- Holds a limp right calf in a walking exoskeleton. Heights are from the floor; the knee axis is at 495 mm and the ankle axis at 90.
- Outer upright: 20 mm wide, with rivet holes at 200, 290 and 380 mm. The rivets' domed heads, 2.4 mm high, lie inside the shell.
- Inner bar: 18 mm wide, ending at 181 mm, with fasteners at 137 and 172 mm. Its flat inner face is 88 mm from the upright's. It brings up to 23 N m of ankle moment into the shell.
- Strap studs: one M3 screw on each side at 326 mm, 24 mm behind the bars' centre line.
- The foot's shell below has a rim at 77 mm that reaches 72 mm behind the ankle, and swings 20° each way.
- The leg is about 105 mm wide at the top of the calf, goes in from the front and has no feeling. The knee bends to 90°.
- Two a year, each to one wearer's shape.

A shape that changes with each wearer, twice a year, suits polypropylene vacuum formed over a last of the leg, then trimmed, milled and drilled. The wall is 3.5 mm. The sides open forward by 3°, so the shell comes off the last and the leg goes in from the front.

The back stops at 385 mm, 110 below the knee axis, to leave the hollow of the knee free. The inner side, which has no upright up there, rises to 478 mm. Behind the ankle the edge is at 130 mm; the foot's rim rises to about 102 when the toe drops 20°.

Flat seats 0.7 mm deep locate both bars. The last shapes only the inside, so these and the studs' seats are milled into the outside after forming. The inner bar's 23 N m over 35 mm is about 650 N at each fastener. A 4 mm rivet would cut into the plastic, so the holes are 14 mm, for bushes: 650/(14 × 2.8) = 17 MPa. The upright's three rivets have plain 4.2 mm holes.

A bare shell that fits the leg, about 105.5 mm wide inside at the 380 mm rivet, would press the rivet heads over 2 mm into a calf that has no feeling. So a 5 mm foam lining, stuck in after riveting, covers the sides and back, with 2.6 mm of foam over each head. For it the last is built up by 10 mm on the inner side and 5 mm at the back: the shell is 115.5 mm wide inside at that rivet, and 105.5 within the foam. The outer side stays straight, for the upright. The build-up starts above the inner bar, whose seat must stay flat, and is full from 248 mm up. Beside the bar the shell is 82.4 mm wide inside for an ankle of 73, which leaves the foam 4.7 mm on each side. The inner stud sits 10 mm further from the upright for the build-up; one hole of its strap's tab, 12 mm, takes that up.

Square edges could wound the leg too. The trimmed edges, which the program leaves square, are rounded by hand to 1.5 mm after milling, but under the bars, where the wall is 2.8 mm, only on the inside.

CAD program (CadQuery, mm):

```python
"""Calf shell right."""

import math
import cadquery as cq


def polar(radius, angle):
    return radius * math.cos(math.radians(angle)), radius * math.sin(math.radians(angle))


def tan(angle):
    return math.tan(math.radians(angle))


ANKLE_Z = 90
CLEAR = {2.5: 2.9, 3: 3.4, 4: 4.5, 5: 5.5, 6: 6.6}
RIVET_HOLE = 4.2
SHANK_W = 20
CALF_WALL = 3.5
DRAFT = 3
SEAT_DEPTH = 0.7
ANKLE_W = 88
CALF_ROWS = [(80, 88, 64), (122, 88, 62), (164, 88, 62), (206, 91, 66), (248, 107, 77), (290, 115, 82), (332, 119, 85), (374, 121, 85), (416, 122, 84), (458, 123, 83), (500, 124, 83)]  # height, width, back; above the inner bar they leave room for a foam lining of 5
CALF_FRONT, CALF_SPLIT = -70, -57
CALF_FOOT = [(-38, 270, 200), (-24, 170, 200), (-17, 103, 8), (22, 103, 10), (40, 130, 12), (95, 130, 0)]
CALF_TOP, CALF_BACK_TOP, EAR_TOP, CALF_RAKE = 425, 385, 478, 5  # the back dips under the hollow of the knee, and the inner side rises in an ear beside it
CALF_BROW = {z: (CALF_FOOT[0][0] - (z - CALF_FOOT[0][1]) * tan(CALF_RAKE), z) for z in (CALF_TOP, EAR_TOP)}
CALF_OUTER_TRIM = [(95, CALF_BACK_TOP, 0), (40, CALF_BACK_TOP, 20), (24, CALF_TOP, 16), (*CALF_BROW[CALF_TOP], 28), *CALF_FOOT]
CALF_INNER_TRIM = [(95, CALF_BACK_TOP, 0), (56, CALF_BACK_TOP, 12), (46, EAR_TOP, 30), (*CALF_BROW[EAR_TOP], 34), *CALF_FOOT]
SHANK_RIVETS = (380, 290, 200)
ANKLE_RIVETS = (137, 172)
SHELL_HOLE = 14
ANKLE_BAR_W, ANKLE_BAR_TOP = 18, 181
TAB_STUD = (24, 326)
STUD_SEATS = (-1, -117)


def side_plane(x):
    """A workplane seen from the side: its x runs along y, its y runs up."""
    return cq.Workplane("YZ", origin=(x, 0, 0))


def outline(plane, corners):
    """A flat outline through (x, y, corner radius); the first corner is sharp."""
    points = [cq.Vector(x, y) for x, y, _ in corners]
    line = plane.moveTo(points[0].x, points[0].y)
    for k in range(1, len(corners)):
        here, radius = points[k], corners[k][2]
        back = (points[k - 1] - here).normalized()
        onward = (points[(k + 1) % len(points)] - here).normalized()
        reach = radius / math.tan(back.getAngle(onward) / 2)
        start, end = here + back * reach, here + onward * reach
        line = line.lineTo(start.x, start.y)
        if radius:
            line = line.tangentArcPoint((end.x, end.y), relative=False)
    return line.close()


def calf_last(inset, front):
    """The form of the calf, inset from the outside of its shell; its sides open forward by the draft."""
    sections = []
    for z, width, back in CALF_ROWS:
        half = width / 2 + SEAT_DEPTH
        radius = (half - back * tan(DRAFT)) / tan(45 - DRAFT / 2)
        x, y = polar(radius - inset, DRAFT)
        y += back - radius
        mouth = x + (y - front) * tan(DRAFT)
        sections.append(
            cq.Workplane("XY", origin=(-width / 2, 0, z))
            .moveTo(x, y)
            .threePointArc((0, back - inset), (-x, y))
            .lineTo(-mouth, front)
            .lineTo(mouth, front)
            .close()
            .val()
        )
    return cq.Workplane(obj=cq.Solid.makeLoft(sections))


def shank_seat():
    return side_plane(0).center(0, (90 + 440) / 2).rect(SHANK_W + 0.6, 440 - 90).extrude(5)


def ankle_seat():
    width = ANKLE_BAR_W + 0.6
    top = ANKLE_BAR_TOP - ANKLE_BAR_W / 2
    return (
        side_plane(-ANKLE_W)
        .center(0, (ANKLE_Z + top) / 2)
        .slot2D(top - ANKLE_Z + width, width, 90)
        .extrude(-5)
    )


def calf_shell():
    """Its trimmed edges are rounded to 1.5 by hand, but under the bars only on the inside."""
    shell = calf_last(0, CALF_FRONT).cut(calf_last(CALF_WALL, CALF_FRONT - 10))
    shell = shell.intersect(outline(side_plane(0), CALF_INNER_TRIM).extrude(130, both=True))
    ear = [(95, EAR_TOP + 5, 0), (-95, EAR_TOP + 5, 0), (-95, CALF_TOP - 40, 0), (CALF_BROW[CALF_TOP][0] + 40 * tan(CALF_RAKE), CALF_TOP - 40, 0), *CALF_OUTER_TRIM[3::-1]]
    shell = shell.cut(outline(side_plane(CALF_SPLIT), ear).extrude(70))
    shell = shell.cut(shank_seat()).cut(ankle_seat())
    for x, way in zip(STUD_SEATS, (1, -1)):
        shell = shell.cut(side_plane(x).pushPoints([TAB_STUD]).circle(6).extrude(5 * way))
    for x, heights, d in ((0, SHANK_RIVETS, RIVET_HOLE), (-ANKLE_W, ANKLE_RIVETS, SHELL_HOLE)):
        shell = shell.cut(side_plane(x).pushPoints([(0, z) for z in heights]).circle(d / 2).extrude(8, both=True))
    for x in STUD_SEATS:
        shell = shell.cut(side_plane(x).pushPoints([TAB_STUD]).circle(CLEAR[3] / 2).extrude(8, both=True))
    return shell


result = calf_shell().mirror("YZ")
```
